- Closes the rear of a robot's forearm, holds three motors and encloses their gears in oil.
- Datum: the arm's flat rear face and the shaft line through it. The face is 168 mm wide and 408 high, with round ends, centred on the shaft line.
- Two wheels, 148 mm across, turn on the shaft line 11 to 47 mm behind the face.
- Two motors lie 120 mm above and below the shaft line. Each carries a gear 100 mm across that ends 23 mm from its mounting face, at 47 mm. A motor must come off with its gear on.
- The third motor drives a rod on the shaft line, which ends 98 mm behind the face, through a clamp coupling 44 across and 48 long. The coupling starts 23 mm from that motor's face and must be reached with a key.
- Motors: 116 mm square, 9.4 kg, pilot 110 × 7, four M8 on 130 mm.
- A 47 × 12 bearing sits at 54 to 66 mm.
- 300 yearly; splashing water.

Three motor seats, a gear room and a bearing seat in one piece call for a cored casting. A356 keeps it light, and 300 a year suits sand moulds.

The outer motors must sit at 47 + 23 = 70 mm, so that is the case's depth. The room inside is 50 deep, 3 mm behind the wheels. The holes in the motor seats are cast 104 mm wide, and the 100 mm gears pass through. A tower lifts the middle seat to 150 mm, which puts the coupling at 79 to 127 mm, over the rod's end. A plugged hole in its side lets the key in; two more plugs, one in a side wall and one in the lower end wall, are there to fill and drain the oil. A drain in the side wall, 94 mm below the shaft line, wouldn't empty the room: the room reaches 186, so with the arm level 85 mm of oil would stay under it, and no tilt of the arm would let it all out. In the end wall, on the centre line, the drain opens at the room's lowest point and empties it with the arm level. It lies 35 mm behind the face, which keeps it 12 mm clear of the pin's hole.

The outer motors' threads are blind and end in bosses, so no oil follows the screws. Eight M8 × 85 run through the side walls into the arm. Two 6 mm pins, 390 mm apart, keep the gears at their centres. A 0.8 mm rebate holds the gasket, and the rim around it limits the squeeze.

The model, in build123d:

```python
"""Gear case. The arm's rear face is z = 0, and Z runs to the rear along the shaft line; Y looks down when the arm is level."""

import functools
import math
from typing import NamedTuple
from build123d import *

PITCH = {3: 0.5, 4: 0.7, 5: 0.8, 6: 1.0, 8: 1.25, 10: 1.5, 12: 1.75, 16: 2.0, 20: 2.5, 24: 3.0}
CLEARANCE = {3: 3.4, 4: 4.5, 5: 5.5, 6: 6.6, 8: 9, 10: 11, 12: 13.5, 16: 17.5, 24: 26}
TAP_DRILL = {3: 2.5, 4: 3.3, 5: 4.2, 6: 5, 8: 6.8, 10: 8.5, 12: 10.2, 16: 14, 20: 17.5, 24: 21}
STOCK = 3
SCREW_BOSS = 4  # wall and height of a cast boss round the end of a blind thread, in an oil room
RING_PRESS = 0.01
GASKET = (1, 0.8)
LEAD_IN = 0.8  # chamfer of seats and shaft ends
EDGE_BREAK = 0.5  # chamfer of cut edges that a hand meets
WAYS = {"+X": (1, 0, 0), "-X": (-1, 0, 0), "+Y": (0, 1, 0), "-Y": (0, -1, 0), "+Z": (0, 0, 1), "-Z": (0, 0, -1)}


def facing(way, x=0, y=0, z=0, turn=0):
    """A face at x, y, z whose own Z looks that way, turned about it by so many degrees."""
    return Plane((x, y, z), x_dir=(0, 1, 0) if "X" in way else (1, 0, 0), z_dir=WAYS[way]).location * Rot(0, 0, turn)


def polar(radius, angle):
    return radius * math.cos(math.radians(angle)), radius * math.sin(math.radians(angle))


def circle(count, diameter):
    """Evenly spaced points that straddle the X axis."""
    return [polar(diameter / 2, (k + 0.5) * 360 / count) for k in range(count)]


class Screws(NamedTuple):
    """Screws of one joint: the points lie on the tapped face, and the heads bear one grip above it."""
    size: int
    length: int
    grip: float
    points: list
    norm: str = "ISO4762"

    def __hash__(self):
        return hash((self.size, self.length, *self.points))

    @property
    def depth(self):
        return math.ceil(self.length - self.grip + 2 * PITCH[self.size])


class Key(NamedTuple):
    """A DIN 6885 key in a shaft."""
    shaft: float
    width: float
    height: float
    sunk: float
    length: float

    @property
    def reach(self):
        return self.shaft / 2 - self.sunk + self.height + 0.2


class Gear(NamedTuple):
    module: float
    teeth: int
    width: float

    @property
    def tip(self):
        return self.module * (self.teeth + 2) / 2


class Circlip(NamedTuple):
    """DIN 471 on a shaft, DIN 472 in a bore. Its groove is a tenth wider than it is."""
    seat: float
    groove: float
    edge: float  # diameter of its free edge
    thick: float


class Motor(NamedTuple):
    square: float
    length: float
    pilot: float
    key: Key
    shaft_length: float
    screws: Screws
    seal: tuple  # in the pilot, against the gear oil: outside diameter and width


class Reducer(NamedTuple):
    """A cycloidal reducer. Its output face is z = 0, and all its depths are measured back from there."""
    ratio: int
    length: float
    gap: float
    flange: float
    flange_from: float
    flange_to: float
    body: float
    carrier: float
    race: float  # radial height of a main bearing
    case_screws: Screws
    carrier_screws: Screws
    dowel: float

    @property
    def dowel_at(self):
        return [(math.hypot(*self.carrier_screws.points[0]), 0)]


SHOULDER_X = 750
SHOULDER_Z = 590
CLIP_47 = Circlip(47, 49.5, 40.7, 1.75)
MOTOR_PILOT_LENGTH = 7
WRIST_MOTOR = Motor(116, 190, 110, Key(24, 8, 7, 4, 22), 50, Screws(8, 25, 12, circle(4, 130)), (42, 6))
A1_REDUCER = Reducer(49, 130, 8, 440, 8, 120, 344, 296, 24, Screws(12, 55, 35, circle(16, 400)), Screws(16, 60, 35, circle(12, 240)), 12)
DOWEL_DEPTH = 15
BEARINGS = {"6701": (12, 18, 4), "6201": (12, 32, 10), "6202": (15, 35, 11), "6705": (25, 32, 4), "6005": (25, 47, 12), "6008": (40, 68, 15), "6910": (50, 72, 12)}
BEARING_SEATS = {name: (outside - RING_PRESS, width) for name, (_, outside, width) in BEARINGS.items()}
PLUG_SIZE = 16
PLUG_PITCH = 1.5
PLUG_THREAD = 14
WASHERS = {8: (8.4, 15, 1.6), 10: (10.5, 18, 1.6)}  # ISO 7092, hardened, under heads that bear on aluminium
FLOOR_Z = 391
GEAR_ROOM_Z = 368
SHOULDER_WALL_Y = -22
A2_MOTOR_Y = -30
A3_FACE_Y = 75
A3_BARREL = 344
MOTOR_GEAR = Gear(2, 48, 16)
REAR_WHEEL = Gear(2, 72, 16)
MOTOR_SPACING = MOTOR_GEAR.module * (MOTOR_GEAR.teeth + REAR_WHEEL.teeth) / 2
CASE_R = 84
CASE_ROOM_R = 66
WHEEL_ROOM_R = 77
CASE_DEPTH = 70
CASE_ROOM = 50
CASE_TOWER = 80
CASE_SCREWS = Screws(8, 85, CASE_DEPTH + WASHERS[8][2], [(s * 75, z) for s in (-1, 1) for z in (-MOTOR_SPACING, -68, 68, MOTOR_SPACING)])
CASE_DOWEL, CASE_DOWELS = 6, [(0, s * (MOTOR_SPACING + 75)) for s in (-1, 1)]
A5_BEARING_Z = 54
KNUCKLE_R = 62
CROSS_X = 100
SIDE_COVER_HEIGHT = 16
A2_MOTOR_SEAT = facing("-Y", SHOULDER_X, A2_MOTOR_Y, SHOULDER_Z, 180)
A3_SEAT = facing("+Y", 0, A3_FACE_Y)
CASE_SEATS = {"A4": Pos(0, MOTOR_SPACING, CASE_DEPTH), "A5": Pos(0, -MOTOR_SPACING, CASE_DEPTH), "A6": Pos(0, 0, CASE_DEPTH + CASE_TOWER)}
FLIP = Rot(180, 0, 0)
OUTWARD = Rot(0, 90, 0)  # turns a face's Z to its X
PLUGS = {"column": [(Pos(-60, -90, FLOOR_Z), FLOOR_Z - GEAR_ROOM_Z), *[(A2_MOTOR_SEAT * Pos(0, y, A2_MOTOR_Y - SHOULDER_WALL_Y), 25) for y in (-132, 132)]],
         "A1 case": [(Rot(0, 0, 180) * Pos(A1_REDUCER.flange / 2, 0, -26) * OUTWARD, 62)],
         "forearm": [(A3_SEAT * Rot(0, 0, angle) * Pos(A3_BARREL / 2 - 0.5, 0, -15) * OUTWARD, 56) for angle in (-67.5, -112.5)],
         "gear case": [(facing("+Y", 0, MOTOR_SPACING + CASE_R, 35), 19),  # the drain, at the room's lowest point and behind the pin
                       (Rot(0, 0, 180) * Pos(CASE_R + 0.5, 94, CASE_ROOM / 2) * OUTWARD, 19),
                       (Pos(66, 14, CASE_TOWER + CASE_DEPTH - 59) * OUTWARD, 30)],  # a key reaches the coupling through the third
         "neck": [(Pos(0, 0, KNUCKLE_R), 34)],
         "side cover": [(Pos(CROSS_X / 2, 0, SIDE_COVER_HEIGHT), 9)]}  # seat, and depth of the hole


def path(points):
    """The corners of a closed outline, as (point, middle of the arc that leads to it or None). A third number chamfers a corner, or rounds it if negative."""
    out = []
    for before, here, after in zip(points[-1:] + points[:-1], points, points[1:] + points[:1]):
        p, size = Vector(*here[:2]), here[2] if len(here) > 2 else 0
        u, v = (Vector(*before[:2]) - p).normalized(), (Vector(*after[:2]) - p).normalized()
        if size > 0:
            out += [(p + u * size, None), (p + v * size, None)]
        elif size < 0:
            half = math.radians(u.get_angle(v)) / 2
            leg = -size / math.tan(half)
            out += [(p + u * leg, None), (p + v * leg, p + (u + v).normalized() * (size - size / math.sin(half)))]
        else:
            out.append((p, None))
    return out


def outline(points):
    steps = path(points)
    return Face(Wire([Edge.make_three_point_arc(a, mid, b) if mid else Edge.make_line(a, b) for (a, _), (b, mid) in zip(steps[-1:] + steps[:-1], steps)]))


def turned(profile, at=Location(), mode=Mode.ADD):
    """Revolves a profile of (radius, height) about the Z of a face."""
    revolve(at * (Plane.XZ * outline(profile)), Axis(at), mode=mode)


def rod(diameter, low, high, at=Location(), points=((0, 0),), mode=Mode.ADD):
    with Locations(*[at * Pos(x, y, (low + high) / 2) for x, y in points]):
        Cylinder(diameter / 2, high - low, mode=mode)


def bored(diameter, low, high, at=Location(), points=((0, 0),)):
    rod(diameter, low, high, at, points, Mode.SUBTRACT)


def block(x, y, z, at=Location(), mode=Mode.ADD):
    with Locations(at * Pos(sum(x) / 2, sum(y) / 2, sum(z) / 2)):
        Box(abs(x[1] - x[0]), abs(y[1] - y[0]), abs(z[1] - z[0]), mode=mode)


def oblong(width, height, radius, x=0, y=0):
    return outline([(x + a * width / 2, y + b * height / 2, -radius) for a, b in ((-1, -1), (1, -1), (1, 1), (-1, 1))])


def egg(diameter, tail, tail_diameter):
    """A circle joined by tangents to a smaller one, which lies toward -X."""
    r, s = diameter / 2, tail_diameter / 2
    angle = math.degrees(math.acos((s - r) / tail))
    a, b = Vector(*polar(r, angle)), Vector(*polar(s, angle)) - Vector(tail, 0)
    c, d = Vector(b.X, -b.Y), Vector(a.X, -a.Y)
    return Face(Wire([Edge.make_three_point_arc(d, (r, 0), a), Edge.make_line(a, b), Edge.make_three_point_arc(b, (-tail - s, 0), c), Edge.make_line(c, d)]))


def stadium(radius, length):
    return Pos(length / 2, 0) * egg(2 * radius, length, 2 * radius)


def raised(face, low, high, at=Location(), taper=0, mode=Mode.ADD):
    """Extrudes a flat outline from one height to another on a face; with a taper it narrows as it goes."""
    face = face if face.normal_at().Z * (high - low) > 0 else -face
    extrude(at * Pos(0, 0, low) * face, abs(high - low), taper=taper, mode=mode)


def tapped(at, screws, through=0):
    """Blind threads, drilled two pitches deeper than they are tapped; or threads through a wall."""
    r, core, depth = screws.size / 2, TAP_DRILL[screws.size] / 2, screws.depth
    if through:
        return bored(screws.size, -through, STOCK, at, screws.points)
    bottom = -depth - 2 * PITCH[screws.size]
    hole = Solid.revolve(Plane.XZ * outline([(0, STOCK), (r, STOCK), (r, -depth), (core, -depth), (core, bottom), (0, bottom)]), 360, Axis.Z)
    with Locations(*[at * Pos(*point) for point in screws.points]):
        add(hole, mode=Mode.SUBTRACT)


def bossed(at, screws, wall):
    """Hollows in a core, which leave bosses behind a wall where its blind threads end."""
    r, end = screws.size / 2 + SCREW_BOSS, -wall - SCREW_BOSS
    for point in screws.points:
        turned([(0, 1 - wall), (r + 3, 1 - wall), (r + 3, -wall), (r + 1, -wall, -2), (r, end, -2), (0, end)], at * Pos(*point), Mode.SUBTRACT)


def plugged_holes(name):
    for at, depth in PLUGS[name]:
        bored(PLUG_SIZE, -min(depth + 1, PLUG_THREAD), 1, at)
        core = (PLUG_SIZE - PLUG_PITCH) / 2
        turned([(0, 0), (core, 0), (core, -depth - 1), (0, -depth - 1 - 0.6 * core)], at, Mode.SUBTRACT)


def clip_groove(clip, z, way=1):
    """From, to and radius of a circlip's groove; the clip bears at z, and lies that way from it."""
    low, high = sorted((z, z + way * (clip.thick + 0.1)))
    return low, high, clip.groove / 2


def clip_seat(at, clip, z):
    """The groove of a circlip in a bore, over a bearing whose face lies at z."""
    low, high, radius = clip_groove(clip, z)
    bored(2 * radius, low, high, at)


def recess(at, diameter, depth, above=STOCK + 1):
    """A pilot or bearing seat with its lead-in."""
    r = diameter / 2
    turned([(0, above), (r + LEAD_IN, above), (r + LEAD_IN, 0), (r, -LEAD_IN), (r, -depth), (0, -depth)], at, Mode.SUBTRACT)


def faced(at, diameter, high=STOCK + 1):
    bored(diameter, 0, high, at)


TOWER_SIZE, CASE_REBATE, CASE_DRAFT = WRIST_MOTOR.square + 2, CASE_R - 2, 1.1
ALONG_CASE, CASE_FLOOR = Rot(0, 0, 90), Pos(0, 0, CASE_ROOM) * FLIP
CASE_SEAT = (BEARING_SEATS["6005"][0], A5_BEARING_Z + BEARINGS["6005"][2] - CASE_ROOM)


@functools.cache
def gear_case_outside():
    with BuildPart() as outside:
        raised(stadium(CASE_R + 1, 2 * MOTOR_SPACING), -STOCK, CASE_DEPTH + STOCK, ALONG_CASE, taper=CASE_DRAFT)
        raised(oblong(TOWER_SIZE + 14, TOWER_SIZE + 1, 8), CASE_DEPTH, CASE_DEPTH + CASE_TOWER + STOCK, taper=CASE_DRAFT)
    return outside.part


@functools.cache
def gear_case_room():
    with BuildPart() as room:
        raised(stadium(CASE_ROOM_R, 2 * MOTOR_SPACING), -40, CASE_ROOM, ALONG_CASE)
        rod(2 * WHEEL_ROOM_R, -40, CASE_ROOM)
        for name, seat in CASE_SEATS.items():
            inside = WRIST_MOTOR.pilot / 2 - STOCK
            if name == "A6":
                floor = CASE_ROOM + 24 - seat.position.Z
                turned([(0, -120), (BEARINGS["6005"][1] / 2 - STOCK, -120), (BEARINGS["6005"][1] / 2 - STOCK, floor), (inside - 8, floor, -8), (inside - 8, -32, -6), (inside, -20, -6),
                        (inside, STOCK), (inside - 1.5, 45), (0, 45)], seat)
            else:
                turned([(0, -30), (inside, -30), (inside, STOCK), (inside - 1.5, 45), (0, 45)], seat)
                bossed(seat, WRIST_MOTOR.screws, CASE_DEPTH - CASE_ROOM)
    return room.part


with BuildPart() as case:
    add(gear_case_outside())
    add(gear_case_room(), mode=Mode.SUBTRACT)
    faced(FLIP, 2 * (MOTOR_SPACING + CASE_R) + 10)
    recess(CASE_FLOOR, *CASE_SEAT, 1)
    clip_seat(CASE_FLOOR, CLIP_47, CASE_ROOM - A5_BEARING_Z)
    for side in (-1, 1):
        block((-CASE_R - 5, CASE_R + 5), (side * (TOWER_SIZE / 2 + 1), side * (MOTOR_SPACING + CASE_R + 5)), (CASE_DEPTH, CASE_DEPTH + STOCK + 1), mode=Mode.SUBTRACT)
    faced(CASE_SEATS["A6"], 1.6 * TOWER_SIZE)
    milled = [face for face in case.faces().filter_by(Plane.XY) if round(face.center().Z, 3) in (0, CASE_DEPTH, CASE_DEPTH + CASE_TOWER)]
    chamfer([edge for face in milled for edge in face.outer_wire().edges() if not edge.is_interior], EDGE_BREAK)
    for name, seat in CASE_SEATS.items():
        recess(seat, WRIST_MOTOR.pilot, MOTOR_PILOT_LENGTH + 1)
        tapped(seat, WRIST_MOTOR.screws)
    bored(CLEARANCE[CASE_SCREWS.size], -1, CASE_DEPTH + 1, points=CASE_SCREWS.points)
    bored(CASE_DOWEL, -1, DOWEL_DEPTH, points=CASE_DOWELS)
    raised(stadium(CASE_REBATE, 2 * MOTOR_SPACING), -1, GASKET[1], ALONG_CASE, mode=Mode.SUBTRACT)
    plugged_holes("gear case")

result = case.part
```
